We are building the iron core of a ten-pole servo rotor, 40 mm long, from a stack of identical pieces. It carries the magnets' flux and passes 7.16 N m at peak to the shaft, at up to 4,500 rpm.

The shaft has a straight knurl 23.06 across, and the finished core is pressed on to it as one block. Ten arc magnets are bonded round the outside at 36 degree steps. Each is 10.6 wide with parallel sides, 2.7 thick, and has an inside radius of 20.5 and corners rounded to 0.3. Benches have no magnet jigs, so the core itself must place them. The stack has to hold together before it reaches the shaft.

Plan for 2,400,000 pieces a year.

I blank the core from 0.5 mm M400-50A strip in a progressive die, 80 sheets to a core. At 2.4 million a year the die can also do the joining. It half-shears five pegs, 2 mm across and 0.25 high, and each sheet is pressed on to the pegs of the one before with 0.01 of interference. With pegs on every sheet, one core would lock to the next. So extra punches come in on every 80th sheet and pierce five 2 mm holes right through in place of the pegs. That sheet still grips the pegs of the one before, and ends the core. The program builds it as `last_lamination`; `result` is the sheet with pegs, 79 to a core.

The pegs stand at radius 16, midway between the 23 mm bore and the 41 mm outside, with 3.5 mm of steel on either side. The bore is 0.06 under the knurl, which bites as the block goes on. Peak torque is 7.16 / 0.0115 = 620 N there, spread over the full 40 mm.

Ten ribs, 1.9 wide and 0.7 high, place the magnets with about 0.24 mm of play on each side. They stay well below the magnets' 2.7 mm, so a binding can lie on the magnets alone.

The model, in FreeCAD:

```python
"""Rotor lamination."""

import math
import FreeCAD as App
import Part
from FreeCAD import Vector

SHEET = 0.5
LOCK_H = 0.25
LOCK_TIGHT = 0.01
POLES = 10
CORE_D = 41
CORE_BORE = 23
POLE_RIB_W = 1.9
POLE_RIB_H = 0.7
ROTOR_LOCKS, ROTOR_LOCK_R, ROTOR_LOCK_D = 5, 16, 2


def polar(radius, degrees):
    return radius * math.cos(math.radians(degrees)), radius * math.sin(math.radians(degrees))


def rotor_outline(height):
    """Low ribs place the ten magnets."""
    disc = Part.makeCylinder(CORE_D / 2, height)
    rib = Part.makeBox(2 * POLE_RIB_H, POLE_RIB_W, height,
                       Vector(CORE_D / 2 - POLE_RIB_H, -POLE_RIB_W / 2, 0))
    rib = rib.makeFillet(0.25, [e for e in rib.Edges if e.BoundBox.ZLength > height / 2])
    ribs = [rib.rotated(Vector(0, 0, 0), Vector(0, 0, 1), 360 / POLES * k) for k in range(POLES)]
    return disc.multiFuse(ribs).removeSplitter()


ROTOR_LOCK_PLACES = [polar(ROTOR_LOCK_R, 360 / ROTOR_LOCKS * k + 180 / POLES) for k in range(ROTOR_LOCKS)]

lamination = rotor_outline(SHEET)
lamination = lamination.cut(Part.makeCylinder(CORE_BORE / 2, SHEET))
pegs = [Part.makeCylinder((ROTOR_LOCK_D + LOCK_TIGHT) / 2, LOCK_H, Vector(x, y, SHEET))
        for x, y in ROTOR_LOCK_PLACES]
lamination = lamination.multiFuse(pegs).removeSplitter()
for x, y in ROTOR_LOCK_PLACES:
    lamination = lamination.cut(Part.makeCylinder(ROTOR_LOCK_D / 2, LOCK_H, Vector(x, y, 0)))

result = lamination
Part.show(result)
```
